- Upper front door of a machine's cabin: the operator looks through it and works the touch panel in it.
- Measure across from the door's middle line (right positive), up from the floor, and inward from the face.
- Neighbouring doors begin 337 mm either side. Rail below: 877 mm. Head rail above: 2,298.5 mm, less some sag and welding tolerance.
- Hinge rod 7.938 mm, passing right through and welded to the door, at -323 mm, 10 mm deep; opening at least 95°.
- Magnetic strip 2,267 to 2,287 mm up, its face 42 mm deep.
- Tinted pane 405 x 882 x 4 mm, 1.7 kg, stuck on inside, centred 1,696 mm up.
- Touch panel, 1.7 kg: opening 297 x 187 mm, centred at +72 mm, 1,035 mm up.
- Handle opening 24 x 112 mm at +285 mm, 1,588 mm up.
- Safety switch's magnet, 25 mm across, on the inner face at +275 mm, 2,247 mm up.
- 60 a year.

The door carries a pane and a touch panel, 3.4 kg together, on a thin sheet with two large openings. Its stiffness has to come from its edges.

I use 1.52 mm DC01, laser-cut with all its openings, folded on four sides and powder coated.

- **Size:** 666 x 1,409 mm. The sides clear the next doors by 4 mm. The top stays 6 mm under the head rail, so that a sagging roof beam does not jam it.
- **Window:** 335 x 812 mm, so the pane laps the sheet by 35 mm all round for its adhesive. It ends 161 mm above the touch panel's opening; that band ties the two sides of the door together.
- **Flanges:** 42 mm deep beside the handle, to meet the magnetic strip, and 20 mm elsewhere. The top and bottom ones hold the rod, which is welded in before coating. Its holes are 8.2 mm, which gives it 0.26 mm of play: at the rod's own 7.938 mm, it could not be pushed through two laser-cut holes 1.4 m apart.
- **Coating:** two 4 mm holes in each of these two flanges take the coater's hooks.

The inner face stays flat where the switch's magnet is glued.

The model, in FreeCAD:

```python
"""Panel door. x runs across from its middle line, and y up from its middle, which is 1,588 mm above the floor.
z = 0 is its outer face; inward is negative."""

import FreeCAD as App
import Part
from FreeCAD import Vector
from math import sqrt

T16 = 1.52
LENGTH = 8050
SPLIT = 3840  # where the cabin's frame begins, along the machine
SETBACK = 45  # from the skin to the frame
CORNER = 150
JOINT_W = 80
CABIN_START, CABIN_END = SPLIT + JOINT_W / 2, LENGTH - CORNER
WALL_LENGTHS = {"Cabin": CABIN_END - CABIN_START}
DOOR_T, DOOR_R, DOOR_DEPTH, DOOR_GAP, PIVOT = T16, 0.8, 20, 4, 10
UPPER_DOOR = (883.5, 2292.5)  # 6 under the head rail, for the roof beam's sag and the welded frame's tolerance
ROD_HOLE_D = 8.2  # with play, so that the rod of 7.938 passes through both flanges
HOOK_D, HOOK_INSET = 4, 28  # for the coater's hooks
MAGNET_T = 3
HANDLE_CUT = (24, 112)
HANDLE_INSET = 48
SHORT_WINDOW, SHORT_WINDOW_Y = (335, 812), 108
HMI_CUT = (297, 187)
HMI_AT = (72, -553)
UPPER_DOOR_W = WALL_LENGTHS["Cabin"] / 6


def folded(t, half, left, right, radius, length):
    """A sheet along y, t thick, with its sides bent down to the depths left and right; radius is the inner one."""
    outer = radius + t
    c = half - outer  # the bends' centres are at x = -c and c, z = -outer

    def point(x, z):
        return Vector(x, -length / 2, z)

    def line(a, b):
        return Part.LineSegment(point(*a), point(*b)).toShape()

    def bend(side, r):
        d = r / sqrt(2)
        return Part.Arc(
            point(side * (c + r), -outer),
            point(side * (c + d), d - outer),
            point(side * c, r - outer),
        ).toShape()

    section = Part.Wire([
        line((half, -right), (half, -outer)),
        bend(1, outer),
        line((c, 0), (-c, 0)),
        bend(-1, outer),
        line((-half, -outer), (-half, -left)),
        line((-half, -left), (t - half, -left)),
        line((t - half, -left), (t - half, -outer)),
        bend(-1, radius),
        line((-c, -t), (c, -t)),
        bend(1, radius),
        line((half - t, -outer), (half - t, -right)),
        line((half - t, -right), (half, -right)),
    ])
    return Part.Face(section).extrude(Vector(0, length, 0))


width = UPPER_DOOR_W
levels = UPPER_DOOR
openings = [((0, SHORT_WINDOW_Y), SHORT_WINDOW), (HMI_AT, HMI_CUT)]

t, w, h = DOOR_T, (width - DOOR_GAP) / 2, (levels[1] - levels[0]) / 2
left, right = DOOR_DEPTH, SETBACK - MAGNET_T
handle_x = w - HANDLE_INSET

sides = folded(t, w, left, right, DOOR_R, 2 * h - 4 * t - 1)
ends = folded(t, h, DOOR_DEPTH, DOOR_DEPTH, DOOR_R, 2 * w - 4 * t - 1)
ends = ends.rotated(Vector(0, 0, 0), Vector(0, 0, 1), 90)
door = sides.fuse(ends).removeSplitter()

cuts = []
for (x, y), (size_x, size_y) in [((handle_x, 0), HANDLE_CUT), *openings]:
    cuts.append(Part.makeBox(size_x, size_y, 3 * t, Vector(x - size_x / 2, y - size_y / 2, -2 * t)))
cuts.append(Part.makeCylinder(ROD_HOLE_D / 2, 2 * h, Vector(PIVOT - w, -h, -PIVOT), Vector(0, 1, 0)))  # for the pivot rod
for x in (HOOK_INSET - w, w - HOOK_INSET):
    cuts.append(Part.makeCylinder(HOOK_D / 2, 2 * h, Vector(x, -h, -PIVOT), Vector(0, 1, 0)))

result = door.cut(cuts)
Part.show(result)
```
